Tilting body of a robot wrist, 400 a year, wiped with alcohol. Datum: where the axes cross; z toward the tilt gear, x toward the flange.

- Tilt gear Ø60 on z = 18.5: ten M3 × 30, Ø54 circle, every 30° from 45°; pins Ø3 at 60°, 240°; O-ring 45 × 1.
- Input collar Ø60 on z = −13.4: M3, Ø50 circle, 30°, 120°, 240°, 330°.
- Bearing Ø19, z = 11.5 to 16.5; 1 mm spring; seal Ø14 × 2.
- Bevels Ø23.6.
- Pinion cartridge Ø24, flange Ø37 on x = 35.5: four M3, Ø30.
- Roll gear Ø50 from x = 41.5; ring Ø62 on x = 44: eight M2.5, Ø55. Eight M3 heads and two pins, Ø44.
- Fixed ring Ø80 from z = 24.4. Its lug, radius 33.5, 3.8 thick, 12° between the centres of its round ends, reaching z = 13: buffered stop at ±121°.
- Below: zeroing plug Ø5, M5 grease screw.
- Cheeks beyond z = 30.5 (31.5 outside Ø83) and −31.
- Load: 465 N at x = 265.

Two crossing bores, each stepped, and a barrel blended into a neck suit a casting: A356-T6, sand cast on a T-shaped core and painted. All gear and bearing seats are then bored from three faces. Keeping them in one piece lets them be held within 0.02 mm, which the bevels need.

The barrel is 38 mm in radius on the gear side, because the stop track reaches 35.8 mm there. It narrows to 31.2 mm at the collar's mouth. The neck is 62 mm across, like the ring on it, and flats trim it at z = 30 and −30.3 to pass the cheeks. The lower flat ends 37 mm from the tilt axis, though: from there to x = 44 the neck reaches z = −31, as its ring does, and would rub on a cheek at −31. A longer flat would free the neck but not the ring, so the forearm's designer is asked to set that cheek back to z = −31.5 outside a radius of 36.5 mm, which clears both by 0.5 mm.

One bevel turns in a 25 mm chamber, 0.7 mm clear, and the other in the cartridge's 24 mm bore, 0.2 mm clear. The tilt gear's screws enter from the collar side through 5.8 mm wells that end at z = 0.5, which leaves 18 mm of metal under their heads. The stop track is 4.6 mm wide, with its floor at z = 12.5. Two pockets, floored at z = 16.5, hold the buffers by their knobs.

CAD program (CadQuery, mm):

```python
"""Swivel housing. Axis 5, the tilt, lies along z, and axis 6, the roll, along x."""

import math
import cadquery as cq

A5_TRAVEL = 120
A5_STOP = A5_TRAVEL + 1  # where the buffers are met
EDGE = 0.3  # lead-in on turned edges
LEAD_IN = 0.5  # on the larger bores
SLIP = 0.03  # off a spigot or a sliding seat
PRESS = 0.02
FLOAT = 0.1  # end play of a ring that must not be pinched
PITCH = {2.5: 0.45, 3: 0.5, 4: 0.7, 5: 0.8}  # ISO 261 coarse
CLEAR = {2.5: 2.9, 3: 3.4, 4: 4.5, 6: 6.6}  # ISO 273 medium
DRILL_POINT = 0.3  # height of a 118 degree point, in diameters
LONG_TAP, DEEP_TAP = 6.3, 7.3
REAM = 0.2  # what a reamer takes
DOWEL_D = 3
DOWEL_TIGHT, DOWEL_FREE = DOWEL_D - PRESS, DOWEL_D + SLIP  # reamed for ISO 8734 pins
CORD, GROOVE_W, GROOVE_DEPTH = 1, 1.5, 0.8  # O-rings in a face
SPLINE_ORING = 45
BEARINGS = {  # bore, outside, width, inner ring's land: ISO 15
    "626": (6, 19, 6, 10.2), "6800": (10, 19, 5, 12.9), "6901": (12, 24, 6, 15.8), "3800": (10, 19, 7, 13.4)}
SEAT_19 = BEARINGS["6800"][1]
SLIM_W = BEARINGS["6800"][2]
TWELVE = [15 + 30 * k for k in range(12)]  # angles of the gears' screws
SPLINE5_D = 60
SPLINE5_PCD = 54
SPLINE5_Z = 18.5
SPLINE5_SCREWS = TWELVE[1:-1]  # none beside the pinion; they hold 142 N m by friction
SPLINE5_DOWELS = [60, 240]
SPLINE5_DOWEL_DEPTH = 6
WEB = 40
STOCK = 2.5  # on the castings' machined faces
FAR = 80  # carries a cut clear of the part
ROOM = 0.5
GREASE_THREAD = 5
GREASE_ACCESS_D = 11
STOP_R = 33.5
LUG_ANGLE = 12
LUG_Z = 13
BUFFER_Z = 16.5
BUFFER_STROKE = 3.5
BUFFER_TAIL = 21
KNOB_R = 35.8
KNOB_POCKET = 4
TRACK_Z, TRACK_W = LUG_Z - ROOM, 4.6  # its ends are solid metal below the spline's seat
LUG_REACH = 180 - A5_STOP - LUG_ANGLE / 2
TRACK_ANGLE = LUG_REACH - math.degrees(BUFFER_STROKE / STOP_R)
HOUSING_FACE, MOUTH, NECK_FACE = 24, -20.3, 44
BARREL = [(38, HOUSING_FACE), (36.2, 2), (31.2, MOUTH)]  # radius, z: one arc
OUTPUT_D = 62
NECK_FILLET = 3
MOUTH_RELIEF_R, RING_RELIEF_R = 31.6, 40.4
HUB_FLAT_Z, BELT_FLAT_Z, BELT_FLAT_R = 30, -30.3, 37  # needs the forearm's cheek set back to z = -31.5 outside radius 36.5
COLLAR_D, COLLAR_SEAT = 60, -13.4
CHAMBER_D, CHAMBER_END = 25, 12.8
FAR_BEARING_Z, SPRING_H = 11.5, 1
SPRING_SEAT = FAR_BEARING_Z + SLIM_W + SPRING_H
INNER_SEAL, SEAL_BOSS_D = (7, 14, 2), 20  # keeps the axis 5 gear's grease out of the hollow cross shaft
SEAL_BOSS_END = SPRING_SEAT + INNER_SEAL[2]
UNDERCUT_D, UNDERCUT_W = SPLINE5_D + 0.3, 1.2  # at the foot of the spline's seat, for the boring head to run out
WELL_D, WELL_Z = 5.8, 0.5  # counterbores of the gear's screws
NECK_RECESS_D, HEAD_POCKET_D, HEAD_POCKET_X = 39, 6.2, 38
MARK_ANGLE, MARK_D, MARK_R, MARK_DEPTH = 26, 8, 33.3, 1.5  # zero mark of axis 6
INSERT_D, INSERT_L, INSERT_Y, INSERT_Z = 5, 6, 30.5, 7  # faces the forearm's zeroing probe when the flange points down
BEVEL_PORT = (0, 31, -5)  # seat of the bevels' grease screw, on the underside
PLATE_PCD = 50
PLATE_SCREWS = [30, 120, 240, 330]
SLEEVE_D = 24
SLEEVE_SEAT = 35.5
SLEEVE_PCD = 30
SLEEVE_SCREWS = [45, 135, 225, 315]
SPLINE6_D = 50
SPLINE6_PCD = 44
SPLINE6_SCREWS = [a for a in range(0, 360, 30) if a % 90]
NECK_DOWELS = [90, 270]
NECK_DOWEL_DEPTH = 5.5
SPLINE6_Z = 41.5
SPLINE6_FLOOR = SPLINE6_Z - FLOAT
OUTPUT_PCD = 55
UNIT_SCREWS = [15, 165, 195, 345]  # hold the gear together
NECK_SCREWS = [a for a in TWELVE if a not in UNIT_SCREWS]

ON_NECK = cq.Plane(origin=(0, 0, 0), xDir=(0, 0, -1), normal=(1, 0, 0))
AT_INSERT = cq.Plane(origin=(0, INSERT_Y, INSERT_Z), xDir=(1, 0, 0), normal=(0, 1, 0))
AT_PORT = cq.Plane(origin=BEVEL_PORT, xDir=(1, 0, 0), normal=(0, 1, 0))
CENTRE = [(0, 0)]


def polar(r, angle):
    return r * math.cos(math.radians(angle)), r * math.sin(math.radians(angle))


def circle_of(pcd, angles):
    return [polar(pcd / 2, a) for a in angles]


def round_body(outside):
    """A solid of revolution about z, from its contour as (radius, z)."""
    points = [(0, outside[0][1])] if outside[0][0] else []
    points += [*outside, (0, outside[-1][1])]
    return cq.Workplane("XZ").polyline(points).close().revolve(360, (0, 0), (0, 1))


def bored(z, *steps):
    """A stepped bore, from z through steps of (diameter, end)."""
    points = []
    for d, end in steps:
        points += [(d / 2, z), (d / 2, end)]
        z = end
    return round_body(points)


def rods(d, z, end, points=CENTRE, plane="XY"):
    return cq.Workplane(plane).workplane(offset=z).pushPoints(points).circle(d / 2).extrude(end - z)


def tube(bore, d, z, end):
    return cq.Workplane("XY").workplane(offset=z).circle(d / 2).circle(bore / 2).extrude(end - z)


def placed(tool, z=0, points=CENTRE, plane="XY"):
    """Copies of a tool at the points, its mouth at height z over the plane."""
    return (
        cq.Workplane(plane)
        .workplane(offset=z)
        .pushPoints(points)
        .eachpoint(lambda loc: tool.val().moved(loc), True)
    )


def facing_down(tool):
    return tool.rotate((0, 0, 0), (1, 0, 0), 180)


def blind_hole(d, depth):
    return round_body([(0, -depth - DRILL_POINT * d), (d / 2, -depth), (d / 2, 0)])


def stepped_hole(d, depth, core, deep):
    return round_body([(0, -deep - DRILL_POINT * core), (core / 2, -deep), (core / 2, -depth), (d / 2, -depth), (d / 2, 0)])


def tapped_hole(d, depth):
    return stepped_hole(d, depth, d - PITCH[d], depth + 2 * PITCH[d])


def pilot_drill(d):
    """The drill that goes before a reamer."""
    return round(d - REAM, 1)


def reamed_hole(d, depth):
    return stepped_hole(d, depth, pilot_drill(d), depth + 1)


def lead_in(d, size=LEAD_IN):
    """The chamfer at the mouth of a bore."""
    return round_body([(d / 2 - size, -2 * size), (d / 2 + size, 0)])


def stop_arc(angle, z):
    """A curved slot round the back of axis 5, ending so many degrees to each side of the neck."""
    outer, inner = STOP_R + TRACK_W / 2, STOP_R - TRACK_W / 2
    return (
        cq.Workplane("XY")
        .workplane(offset=z)
        .moveTo(*polar(outer, angle))
        .threePointArc((-outer, 0), polar(outer, -angle))
        .tangentArcPoint(polar(inner, -angle), relative=False)
        .threePointArc((-inner, 0), polar(inner, angle))
        .tangentArcPoint(polar(outer, angle), relative=False)
        .close()
        .extrude(HOUSING_FACE - z)
    )


# barrel and neck, blended, before their ends are trimmed
arc = cq.Edge.makeThreePointArc(*(cq.Vector(r, z, 0) for r, z in BARREL))
centre = arc.arcCenter()
flank = [(centre.x + math.sqrt(arc.radius() ** 2 - (z - centre.y) ** 2), z) for z in (-WEB, 0, WEB)]
housing = (
    cq.Workplane(cq.Plane(origin=(0, 0, 0), xDir=(-1, 0, 0), normal=(0, 1, 0)))
    .moveTo(*flank[0])
    .threePointArc(flank[1], flank[2])
    .lineTo(0, WEB)
    .lineTo(0, -WEB)
    .close()
    .revolve(360, (0, 0), (0, 1))
    .union(rods(OUTPUT_D, 0, NECK_FACE + 2 * STOCK, plane=ON_NECK))
    .edges("%BSPLINE")
    .fillet(NECK_FILLET)
)

# the three faces, and the reliefs that let the neck swing past both cheeks of the fork
housing = (
    housing
    .cut(rods(2 * MOUTH_RELIEF_R, -FAR, MOUTH))
    .cut(rods(2 * RING_RELIEF_R, HOUSING_FACE, FAR))
    .intersect(cq.Workplane("XY").box(2 * FAR, 2 * FAR, 2 * FAR).translate((NECK_FACE - FAR, 0, HUB_FLAT_Z - FAR)))
    .cut(rods(2 * BELT_FLAT_R, -FAR, BELT_FLAT_Z))
)

# along axis 5
housing = (
    housing
    .cut(bored(MOUTH, (COLLAR_D, COLLAR_SEAT), (CHAMBER_D, CHAMBER_END), (SEAT_19, SPRING_SEAT),
               (INNER_SEAL[1], SEAL_BOSS_END), (SPLINE5_D, HOUSING_FACE)))
    .cut(tube(SEAL_BOSS_D, UNDERCUT_D, SPLINE5_Z, SPLINE5_Z + UNDERCUT_W))
)
for d, z in ((COLLAR_D - 0.4, MOUTH), (SEAT_19, CHAMBER_END)):
    housing = housing.cut(placed(facing_down(lead_in(d)), z))
for d, z in ((SPLINE5_D, HOUSING_FACE), (INNER_SEAL[1], SEAL_BOSS_END)):
    housing = housing.cut(placed(lead_in(d), z + LEAD_IN - EDGE))
spline5_screws = circle_of(SPLINE5_PCD, SPLINE5_SCREWS)
housing = (
    housing
    .cut(tube(SPLINE_ORING + CORD - GROOVE_W, SPLINE_ORING + CORD + GROOVE_W, SPLINE5_Z - GROOVE_DEPTH, SPLINE5_Z + GROOVE_DEPTH))
    .cut(rods(CLEAR[3], MOUTH, HOUSING_FACE, spline5_screws))
    .cut(rods(WELL_D, MOUTH, WELL_Z, spline5_screws))
    .cut(placed(reamed_hole(DOWEL_TIGHT, SPLINE5_DOWEL_DEPTH), SPLINE5_Z, circle_of(SPLINE5_PCD, SPLINE5_DOWELS)))
    .cut(placed(facing_down(tapped_hole(3, LONG_TAP)), COLLAR_SEAT, circle_of(PLATE_PCD, PLATE_SCREWS)))
)

# stop track and buffer pockets
housing = (
    housing
    .cut(stop_arc(TRACK_ANGLE, TRACK_Z))
    .cut(stop_arc(BUFFER_TAIL, BUFFER_Z))
    .cut(rods(KNOB_POCKET, BUFFER_Z, HOUSING_FACE, circle_of(2 * KNOB_R, (BUFFER_TAIL, -BUFFER_TAIL))))
)

# underside: zeroing insert and grease port
housing = (
    housing
    .cut(rods(INSERT_D, 0, 2 * INSERT_L, plane=AT_INSERT))
    .cut(placed(blind_hole(pilot_drill(INSERT_D), 1), plane=AT_INSERT))
    .cut(rods(GREASE_ACCESS_D, 0, FAR, plane=AT_PORT))
    .cut(placed(tapped_hole(GREASE_THREAD, DEEP_TAP), plane=AT_PORT))
    .cut(placed(blind_hole(GREASE_THREAD - PITCH[GREASE_THREAD], BEVEL_PORT[1]), plane=AT_PORT))
)

# along axis 6
neck_bore = bored(0, (SLEEVE_D, SLEEVE_SEAT), (NECK_RECESS_D, SPLINE6_FLOOR), (SPLINE6_D, NECK_FACE))
housing = housing.cut(placed(neck_bore, plane=ON_NECK))
for d, z in ((SLEEVE_D, SLEEVE_SEAT), (SPLINE6_D - 0.4, NECK_FACE)):
    housing = housing.cut(placed(lead_in(d), z, plane=ON_NECK))
housing = (
    housing
    .cut(rods(HEAD_POCKET_D, HEAD_POCKET_X, FAR, circle_of(SPLINE6_PCD, SPLINE6_SCREWS), ON_NECK))
    .cut(placed(tapped_hole(3, DEEP_TAP), SLEEVE_SEAT, circle_of(SLEEVE_PCD, SLEEVE_SCREWS), ON_NECK))
    .cut(placed(tapped_hole(2.5, DEEP_TAP), NECK_FACE, circle_of(OUTPUT_PCD, NECK_SCREWS), ON_NECK))
    .cut(placed(reamed_hole(DOWEL_FREE, NECK_DOWEL_DEPTH), SPLINE6_FLOOR, circle_of(SPLINE6_PCD, NECK_DOWELS), ON_NECK))
    .cut(rods(MARK_D, NECK_FACE - MARK_DEPTH, FAR, [polar(MARK_R, MARK_ANGLE)], ON_NECK))
)

result = housing
```
